A small indoor rover hangs each wheel on a plastic gearmotor that stands on a 3 mm deck. One of these parts on each side of the gearbox ties it to the deck. Heights are from the deck's underside.

- Gearbox: 22 mm high, 18.8 thick, with two 3.1 mm through holes at 5.25 and 22.75 mm.
- The deck may be slotted. Its edge lies 3 mm outside the gearbox's outer face.
- The tyre's inner face runs 4.5 mm outside that face. Within it the rim is open, 44 mm across, with room for screw heads round the hub.
- The wheel's hub, 9.4 mm across, turns beside the part. Its axis is 10.5 mm ahead of the holes.
- Another deck starts at 28 mm.
- Load: the wheel pulls the outer part upward with 6 N, or 31 N in a hard landing. The motor's stall torque is 0.078 N m.
- Four are needed, once, with no tooling.

The wheel pulls the gearbox up off the deck, so the part needs something that catches underneath. A T does that in one flat piece: the stem goes up through the deck and the 19 x 4 mm head bears on the underside. Four flat pieces suit laser-cut 3 mm acrylic, and 3 mm leaves 1.5 mm to the tyre.

The hub sets the stem's width. At 9.5 mm the stem clears it by 10.5 − 4.7 − 4.75 = 1.05 mm. The stem is 27 mm high, 1 mm below the upper deck. Two 3.6 mm holes give M3 screws some play, so the gearbox can settle on the deck while the head is pulled tight.

At 31 N the section through a hole carries 31 / (5.9 × 3) = 1.8 MPa. If each end of the head took its half at the tip, it would bend to 15.5 × 4.75 / 8 = 9 MPa, which is low for acrylic.

The model, in CadQuery:

```python
"""Motor holder, drawn lying flat: y is the height from the deck's underside."""

import cadquery as cq

TYRE_D = 67
AXLE_Z = TYRE_D / 2
GEAR_H = 22
GEAR_HOLE_PITCH = 17.5
ACRYLIC = 3
LOWER_TOP = AXLE_Z - GEAR_H / 2
LOWER_Z = LOWER_TOP - ACRYLIC
HOLDER_W = 9.5
HOLDER_H = 27
HOLDER_HEAD = (19, 4)
HOLDER_HOLE = 3.6
SIDES = (-1, 1)

head = cq.Workplane("XY", origin=(0, -HOLDER_HEAD[1], 0)).box(
    *HOLDER_HEAD, ACRYLIC, centered=(True, False, False)
)

holder = (
    cq.Workplane("XY")
    .box(HOLDER_W, HOLDER_H, ACRYLIC, centered=(True, False, False))
    .union(head)
    .edges("|Z and (>Y or <Y)")
    .fillet(1.5)
    .faces(">Z")
    .workplane(origin=(0, 0, 0))
    .pushPoints([(0, AXLE_Z - LOWER_Z + s * GEAR_HOLE_PITCH / 2) for s in SIDES])
    .hole(HOLDER_HOLE)
)

result = holder
```
